The robot's battery is a block 320 long, 200 wide and 110 high, weighing 8 kg. It is lowered in from above, often by somebody who can't see its lower edges, and must then stay put on a 20 degree slope. If the safety rope catches the robot, the battery pushes endways with 2 g, 157 N.

Design what it stands in. Datum is the middle of the battery's footprint. The floor below is 1.5 mm sheet with four 5.5 holes at ±169 along and ±82 across; they can only be reached from underneath. A window of 310 × 190 in that floor must be closed by your part. A 25 mm webbing strap goes over the battery, 90 mm from the middle toward one end, and needs an anchorage at each side.

The bay is drained but gets wet. Make 200 a year.

Lowering a heavy block blind calls for a funnel. I fold a tray from 1.5 mm 5052 with walls 26 mm high that flare outward by 12 mm over another 17. The battery has 2 mm of play on every side once it is down.

Both long walls are full length. At the ends I fold up tabs only 120 mm wide, which leaves floor beside them for the four fixings. These are press-in M5 nuts, since the screws come from below.

An end tab takes the 157 N. If all of it bears at the top of the upright part, 24.5 mm up, the bend sees 157 × 24.5 / (120 × 1.5² / 6) = 85 MPa; this sheet yields near 190.

Slots of 30 × 4 mm in both walls pass the strap. The floor is unbroken over the window. Laser and press brake need no tools of their own for 200 a year, and powder coat keeps the wet off.

CAD program (FreeCAD, mm):

```python
"""Battery tray."""

import math

import FreeCAD as App
import Part
from FreeCAD import Vector

CLINCH_HOLE = {4: 5.4, 5: 6.4}
EDGE_BREAK = 0.3  # on sheets too large to tumble, which are brushed in the flat
TUB_T = 1.5
BATTERY = (320, 200, 110)
TRAY_L = 354
TRAY_H = 26
TRAY_FLARE, TRAY_TAB = (12, 17), 60  # out and up: walls and end tabs lead the battery home; half a tab's width
TRAY_SCREWS = [(x * (TRAY_L / 2 - 8), y) for x in (-1, 1) for y in (-82, 82)]
STRAP_X, STRAP_W, STRAP_Z = -90, 25, 16
BOTH = (-1, 1)
XZ = App.Rotation(Vector(1, 0, 0), 90)
YZ = App.Rotation(Vector(0, 0, 1), 90) * XZ


def beside(points, t):
    """The line that runs t to the left of a bent line."""
    ways = [(b - a).normalize() for a, b in zip(points, points[1:])]
    left = [Vector(-w.y, w.x, 0) for w in ways]
    return [p + (a + b) * (t / (1 + a.dot(b))) for p, a, b in zip(points, [left[0], *left], [*left, left[-1]])]


def rounded(points, radii):
    """The face inside a closed outline, each corner rounded to its radius; 0 leaves it sharp."""
    corners = []
    for k, (p, r) in enumerate(zip(points, radii)):
        if not r:
            corners.append([p])
            continue
        back = (points[k - 1] - p).normalize()
        ahead = (points[(k + 1) % len(points)] - p).normalize()
        half_angle = back.getAngle(ahead) / 2
        reach = r / math.tan(half_angle)
        middle = p + (back + ahead).normalize() * (r / math.sin(half_angle) - r)
        corners.append([p + back * reach, middle, p + ahead * reach])
    edges = []
    for k, corner in enumerate(corners):
        edges.append(Part.LineSegment(corners[k - 1][-1], corner[0]).toShape())
        if len(corner) == 3:
            edges.append(Part.Arc(*corner).toShape())
    return Part.Face(Part.Wire(edges))


def folded(points, t, plane):
    """The section of a sheet with one face on the points and its metal to their left; inside radii are t."""
    near = [Vector(*p, 0) for p in points]
    far = beside(near, t)
    near_radii, far_radii = [0], [0]
    for k in range(1, len(near) - 1):
        turns_left = (near[k] - near[k - 1]).cross(near[k + 1] - near[k]).z > 0
        near_radii.append(t + t * turns_left)
        far_radii.append(t + t * (not turns_left))
    near_radii.append(0)
    far_radii.append(0)
    section = rounded(near + far[::-1], near_radii + far_radii[::-1])
    section.Placement = App.Placement(Vector(0, 0, 0), plane)
    return section


def break_edges(sheet, t, size):
    """The cut edges on both faces of a sheet. Round holes take screws, nuts and spigots and keep their edge."""
    sharp = []
    for edge in sheet.Edges:
        if edge.isClosed() or abs(edge.Length - t) <= 0.02:
            continue
        middle = edge.valueAt((edge.FirstParameter + edge.LastParameter) / 2)
        normals = [f.normalAt(*f.Surface.parameter(middle)) for f in sheet.ancestorsOfType(edge, Part.Face)]
        if abs(normals[0].dot(normals[-1])) < 0.9:
            sharp.append(edge)
    return sheet.makeChamfer(size, sharp)


def slot(x, z, length, width, y, depth):
    """A slot along x, cut from y towards +y."""
    r = width / 2
    a, b = x - length / 2 + r, x + length / 2 - r
    outline = Part.Wire([
        Part.LineSegment(Vector(a, y, z - r), Vector(b, y, z - r)).toShape(),
        Part.Arc(Vector(b, y, z - r), Vector(b + r, y, z), Vector(b, y, z + r)).toShape(),
        Part.LineSegment(Vector(b, y, z + r), Vector(a, y, z + r)).toShape(),
        Part.Arc(Vector(a, y, z + r), Vector(a - r, y, z), Vector(a, y, z - r)).toShape(),
    ])
    return Part.Face(outline).extrude(Vector(0, depth, 0))


TRAY_END, TRAY_HALF = (v / 2 + 2 * TUB_T + 0.5 for v in BATTERY[:2])


def flared_channel(half, plane):
    side = [(half, 0), (half, TRAY_H), (half + TRAY_FLARE[0], TRAY_H + TRAY_FLARE[1])]
    return folded([(-u, z) for u, z in side[::-1]] + side, TUB_T, plane)


relief = 2 * TUB_T
tray = flared_channel(TRAY_HALF, YZ).translated(Vector(-TRAY_L / 2, 0, 0)).extrude(Vector(TRAY_L, 0, 0))

notch_l, notch_w = TRAY_L - 2 * TRAY_END + 4 * relief, 2 * (TRAY_TAB + relief)
for s in BOTH:
    corner = Vector(s * TRAY_L / 2 - notch_l / 2, -notch_w / 2, 0)
    tray = tray.cut(Part.makeBox(notch_l, notch_w, TUB_T, corner))

ends = flared_channel(TRAY_END, XZ).translated(Vector(0, -TRAY_TAB, 0)).extrude(Vector(0, 2 * TRAY_TAB, 0))
tray = tray.fuse(ends).removeSplitter()

tray = tray.cut(slot(STRAP_X, STRAP_Z, STRAP_W + 5, 4, -TRAY_HALF, 2 * TRAY_HALF))
for x, y in TRAY_SCREWS:
    tray = tray.cut(Part.makeCylinder(CLINCH_HOLE[5] / 2, TUB_T, Vector(x, y, 0)))
tray = tray.removeSplitter()

result = break_edges(tray, TUB_T, EDGE_BREAK)
Part.show(result)
```
